The front of a 16 kg bench instrument is a welded box, and it has to come off its floor pan for service. At each end we need a piece that joins the box's end plate to the pan. The end plate is upright, 1.2 thick, 33.7 wide near the floor, and your part is welded to its inner face. The pan is flat there, and M4 screws come up through it 16 inside that face, two of them 13 apart; nobody can reach a nut from above. People will lift the machine by its front, which puts about 40 N on each end. The finished box is painted. Quantity is 400 a year, two per machine.

An angle does it: a foot on the pan and an upright on the end plate. I cut it by laser from 2 mm DC01 and bend it once. Plain steel welds cleanly to the box and is painted with it.

The foot is 24 deep, so the screws at 16 have metal all round. As no nut can be held from above, the foot has two 5.4 holes for M4 clinch nuts, 13 apart. Such a nut needs 6.9 from its centre to the side edge if the edge is not to bulge as it is pressed in. A bracket 26 wide would give 6.5, which is 0.4 too little, so I make it 27 wide: that gives 7.

The width of 27 still leaves 6.7 of the 33.7 mm end plate, room for weld on both sides. The upright is 50 high, for a long weld that keeps the thin plate from tearing at the floor.

Lifting by the front bends the foot most at the screws, where the two holes leave 27 − 2 × 5.4 = 16.2 mm of width: 40 N × 16 mm over 16.2 × 2²/6 = 10.8 mm³ is 59 MPa, less than half of the 140 MPa at which the softest DC01 yields.

The model, in CadQuery:

```python
"""Front bracket."""

import cadquery as cq

CLINCH_HOLE = 5.4
FRAME_T = 2
FRAME_R = 2
FRONT_BRACKET_L = 27  # leaves the clinch nuts 7 to the side edges; they need 6.9
FRONT_BRACKET_H = 50
FRONT_BRACKET_FOOT = 24
FRONT_SCREW_PITCH, FRONT_SCREW_IN = 13, 16

bend = FRAME_R + FRAME_T

bracket = (
    cq.Workplane("YZ")
    .moveTo(-FRONT_BRACKET_FOOT, 0)
    .lineTo(-bend, 0)
    .tangentArcPoint((0, bend), relative=False)
    .lineTo(0, FRONT_BRACKET_H)
    .lineTo(-FRAME_T, FRONT_BRACKET_H)
    .lineTo(-FRAME_T, bend)
    .tangentArcPoint((-bend, FRAME_T), relative=False)
    .lineTo(-FRONT_BRACKET_FOOT, FRAME_T)
    .close()
    .extrude(FRONT_BRACKET_L / 2, both=True)
)

screw_holes = (
    cq.Workplane("XY")
    .center(0, -FRONT_SCREW_IN)
    .rarray(FRONT_SCREW_PITCH, 1, 2, 1)
    .circle(CLINCH_HOLE / 2)
    .extrude(FRAME_T)
)

result = bracket.cut(screw_holes)
```
